This part closes the base of a mains citrus juicer from below and stands on the table. Heights are from the table; x, y and radii from the vertical axis; all in mm.
- The upper casing rests on it at height 38, inside a lip of 65.8 radius. Three casing bosses with 2.35 pilot holes end at 31.3, on radius 60 at 0, 120 and 240 degrees.
- The casing's skirt hangs outside, at radius 73, down to 20.5; a jug reaches 19.5.
- 1 m of 5 mm cord is stowed below them. It enters at 90 degrees, height 16.5, through a grommet with an 8 mm neck. Above the grommet hangs a finger of the casing, 8 wide and 2 thick, down to 20.5; it shuts the opening there and keeps the grommet in.
- A 40 W motor needs air. It covers x −55 to −11, y −28 to 32, and reaches down to 9.
- Spilled juice arrives by a pipe at (36, 8), height 6.5.
- Four feet are 3 high. Load: 150 N. Width: 185 at most.
- 200,000 a year.

The part surrounds mains parts, so I choose flame-retardant ABS, moulded in a straight pull. A drum of 66 mm radius, with a 2.3 mm wall, rises to the casing's seat. Its foot flares to 82.5 mm radius. That makes a ledge for the cord, 16 mm wide and with nearly 12 mm of height under the jug: room for the 2.3 turns that 1 m makes.

The floor is 2 mm thick and ends 4 mm below the motor, where it stays shut. Air enters beside the motor by seven slots, 2 × 20 mm, inside a 5 mm rim that keeps a puddle out. It leaves by twelve notches in the drum's top, hidden behind the casing's skirt. A 6 mm hole under the pipe lets spilled juice out.

Three wells, 7 mm wide, take the screws up to the casing's bosses, so short screws do and their heads stay out of sight. A notch, open at the top, takes the grommet with the cord already in it.

CAD program (FreeCAD, mm):

```python
"""Bottom plate."""

import FreeCAD as App
import Part
from FreeCAD import Vector
from math import cos, hypot, radians, sin, tan

WALL, THIN = 2, 1.5
DRAFT = 0.6
PLATE_R, LIP_Z, FLARE_Z, DRUM_R = 82.5, (1.5, 4), 7.8, 66
DRUM_TOP, DRUM_WALL, FLOOR_Z = 38, 2.3, 3
CASE_SCREW_R = 60
VENT, VENT_AT, VENT_PITCH, VENTS, VENT_RIM = (20, 2), (15, -37), 5, 7, 5  # the air's inlets
OUTLET_W, OUTLET_Z, OUTLET_WAYS = 3, 28, [*range(130, 166, 7), *range(195, 231, 7)]  # behind the casing's skirt
WEEP_D, WEEP_AT = 6, (36, 8)  # the floor's drain, under the pipe that brings spilled juice
APEX_Z = 73.5
PITCH = 0.5
BOSS_H = 10
CLEAR_D = 3.2
WELL_D = 7
CORD_Z = 16.5
GROMMET_HOLE = 8

ORIGIN, X_AXIS, Y_AXIS, Z_AXIS = Vector(0, 0, 0), Vector(1, 0, 0), Vector(0, 1, 0), Vector(0, 0, 1)


def slope(angle):
    return tan(radians(angle))


def polar(r, angle):
    return r * cos(radians(angle)), r * sin(radians(angle))


def ceiling(r):
    """Height of the housing's inside."""
    return APEX_Z - PITCH * r - WALL * hypot(1, PITCH)


def seat(spot):
    """Height of the end of a screw boss that hangs from the housing."""
    return ceiling(hypot(*spot)) - BOSS_H


CASE_SCREWS = [polar(CASE_SCREW_R, a) for a in (0, 120, 240)]


def outline(corners):
    """A polygon; a corner's third number is its radius."""
    points = [Vector(c[0], c[1], 0) for c in corners]
    bends = []
    for i, (x, y, *radius) in enumerate(corners):
        corner = points[i]
        if not radius:
            bends.append([corner])
            continue
        r = radius[0]
        back = (points[i - 1] - corner).normalize()
        ahead = (points[(i + 1) % len(points)] - corner).normalize()
        inward = (back + ahead).normalize()
        half_angle = back.getAngle(ahead) / 2
        reach = r / tan(half_angle)
        bends.append([corner + back * reach, corner + inward * (r / sin(half_angle) - r), corner + ahead * reach])
    edges = []
    for i, bend in enumerate(bends):
        edges.append(Part.LineSegment(bends[i - 1][-1], bend[0]).toShape())
        if len(bend) == 3:
            edges.append(Part.Arc(*bend).toShape())
    return Part.Wire(edges)


def turned(*corners):
    return Part.Face(outline(corners)).revolve(ORIGIN, Y_AXIS, 360).rotated(ORIGIN, X_AXIS, 90)


def across(side, half):
    """A side view, drawn out to both sides."""
    face = Part.Face(side).translated(Vector(0, 0, -half))
    return face.extrude(Vector(0, 0, 2 * half)).rotated(ORIGIN, X_AXIS, 90)


def post(d, root, tip, spot):
    """A drafted round post or core pin, d across at its root."""
    return Part.makeCone(d / 2, d / 2 - (tip - root) * slope(DRAFT), tip - root, Vector(*spot, root))


def rod(d, z0, z1, spot):
    return Part.makeCylinder(d / 2, z1 - z0, Vector(*spot, z0))


def rim(wall):
    """A drafted block round the inlets, wall wider than their pocket."""
    sections = []
    for z in (0, VENT_RIM):
        grow = wall - z * slope(1)
        x, y, r = VENTS * VENT_PITCH / 2 + grow, VENT[0] / 2 + 1 + grow, 1.5 + grow
        section = outline([(-x, -y, r), (x, -y, r), (x, y, r), (-x, y, r)])
        sections.append(section.translated(Vector(0, 0, z)))
    return Part.makeLoft(sections, True, True)


lean, top = (DRUM_TOP - FLARE_Z) * slope(DRAFT), seat(CASE_SCREWS[0])
plate = turned((0, FLOOR_Z), (DRUM_R - 0.6, FLOOR_Z, 1), (DRUM_R, FLARE_Z - WALL, 0.8), (PLATE_R - 1.8, LIP_Z[1] - 1.6), (PLATE_R - 1.7, LIP_Z[0]),
               (PLATE_R, LIP_Z[0]), (PLATE_R - 0.1, LIP_Z[1], 0.8), (DRUM_R, FLARE_Z, 3), (DRUM_R - lean, DRUM_TOP),
               (DRUM_R - DRUM_WALL + lean, DRUM_TOP), (DRUM_R - DRUM_WALL, FLOOR_Z + WALL, 0.6), (0, FLOOR_Z + WALL))

for spot in CASE_SCREWS:  # screw wells
    plate = plate.fuse(post(WELL_D + 2 * THIN, FLOOR_Z + 1, top, spot))
    plate = plate.cut(post(WELL_D, FLOOR_Z, top - WALL, spot))
    plate = plate.cut(rod(CLEAR_D, top - WALL, top, spot))

# a rim round the inlets keeps a puddle out
plate = plate.fuse(rim(THIN).translated(Vector(*VENT_AT, FLOOR_Z + WALL)))
plate = plate.cut(rim(0).rotated(ORIGIN, X_AXIS, 180).translated(Vector(*VENT_AT, FLOOR_Z + WALL + VENT_RIM)))

# air comes in beside the motor, under which the floor is shut
side = VENT[1] / 2
end = VENT[0] / 2 - side
slot = Part.Wire([
    Part.LineSegment(Vector(side, -end, 0), Vector(side, end, 0)).toShape(),
    Part.Arc(Vector(side, end, 0), Vector(0, end + side, 0), Vector(-side, end, 0)).toShape(),
    Part.LineSegment(Vector(-side, end, 0), Vector(-side, -end, 0)).toShape(),
    Part.Arc(Vector(-side, -end, 0), Vector(0, -end - side, 0), Vector(side, -end, 0)).toShape(),
])
vent = Part.Face(slot).extrude(Vector(0, 0, FLOOR_Z + WALL))
for i in range(VENTS):
    plate = plate.cut(vent.translated(Vector(VENT_AT[0] + (i - (VENTS - 1) / 2) * VENT_PITCH, VENT_AT[1], 0)))
plate = plate.cut(rod(WEEP_D, 0, FLOOR_Z + WALL, WEEP_AT))

# and leaves over the motor
narrow = OUTLET_W / 2
wide = narrow + (DRUM_TOP - OUTLET_Z) * slope(1)
outlet = across(
    outline([(-narrow, OUTLET_Z), (narrow, OUTLET_Z), (wide, DRUM_TOP), (-wide, DRUM_TOP)]), 3 * WALL / 2
).translated(Vector(0, DRUM_R - 1, 0))
for way in OUTLET_WAYS:
    plate = plate.cut(outlet.rotated(ORIGIN, Z_AXIS, way - 90))

# notch for the cord's grommet
half, low = GROMMET_HOLE / 2, CORD_Z - GROMMET_HOLE / 2
notch = across(
    outline([(-half, low, half - 0.1), (half, low, half - 0.1), (half + 0.5, DRUM_TOP + 1), (-half - 0.5, DRUM_TOP + 1)]), 4
)
plate = plate.cut(notch.translated(Vector(0, DRUM_R, 0)))

result = plate.removeSplitter()
Part.show(result)
```
